When our robot puts a tote away, something has to push on the tote's end, and the two sliding arms beside it need tying together at the back. One part should do both.

The arms' inner faces are 424 mm apart. Measured from the deck's top they run from 44 to 182 mm high. Their rear ends are 28 mm behind the plane where the tote's end must rest. The deck has side lips 40 mm high that the part travels over, and a camera starts 132 mm above the deck. Totes are 400 mm wide with flat ends. The push is limited to 185 N by a clutch. Travel is 900 mm, thousands of times a week.

We need 300 a year.

A shallow U bent from one sheet gives a flat face for the tote and two legs to fix to the arms. I use 4 mm 5052-H32, which bends cleanly at a 4 mm inside radius, and anodise it.

The U is 424 mm wide outside and its legs are 28 mm deep, so they end flush with the arms. Each leg has two M4 clearance holes 52 mm apart in height, which keep it from rocking.

The face runs from 46 to 122 mm above the deck. That clears the lips by 6 mm and the camera by 10.

A flat tote end bears near the legs as soon as the face gives, so normal bending is small. The bad case is 185 N on one point in the middle. With the legs taken as hinges, that is 19.6 N m and 97 MPa. It would bow about 10 mm but spring back, as H32 sheet yields only at 160 MPa or more.

The part in OpenSCAD (millimetres):

```openscad
// Pusher. The deck's top is at z = 400; the tote's end rests at x = -280, with the tote toward +x.

$fn = 96;
eps = 0.01;

FREE_4 = 4.5;
INNER_Y = 212;
PUSHER_X = -280;
PUSHER_BACK = -308;
PUSHER_T = 4;
PUSHER_Z = [446, 522];
PUSHER_SCREWS = [for (z = [458, 510]) [PUSHER_BACK + 8, z]];

// A rectangle from x = back to x = front, with its two front corners rounded.
module round_front(back, front, half_width, r) {
    hull() {
        translate([back, -half_width])
            square([1, 2 * half_width]);
        for (side = [-1, 1])
            translate([front - r, side * (half_width - r)])
                circle(r);
    }
}

// The section of a sheet bent into a U that opens toward -x; r is the inside radius.
module bent(t, r) {
    difference() {
        round_front(PUSHER_BACK, PUSHER_X, INNER_Y, r + t);
        round_front(PUSHER_BACK - eps, PUSHER_X - t, INNER_Y - t, r);
    }
}

difference() {
    translate([0, 0, PUSHER_Z[0]])
        linear_extrude(PUSHER_Z[1] - PUSHER_Z[0])
            bent(PUSHER_T, PUSHER_T);
    for (p = PUSHER_SCREWS)
        translate([p[0], -INNER_Y - eps, p[1]])
            rotate([-90, 0, 0])
                cylinder(d = FREE_4, h = 2 * (INNER_Y + eps));
}
```
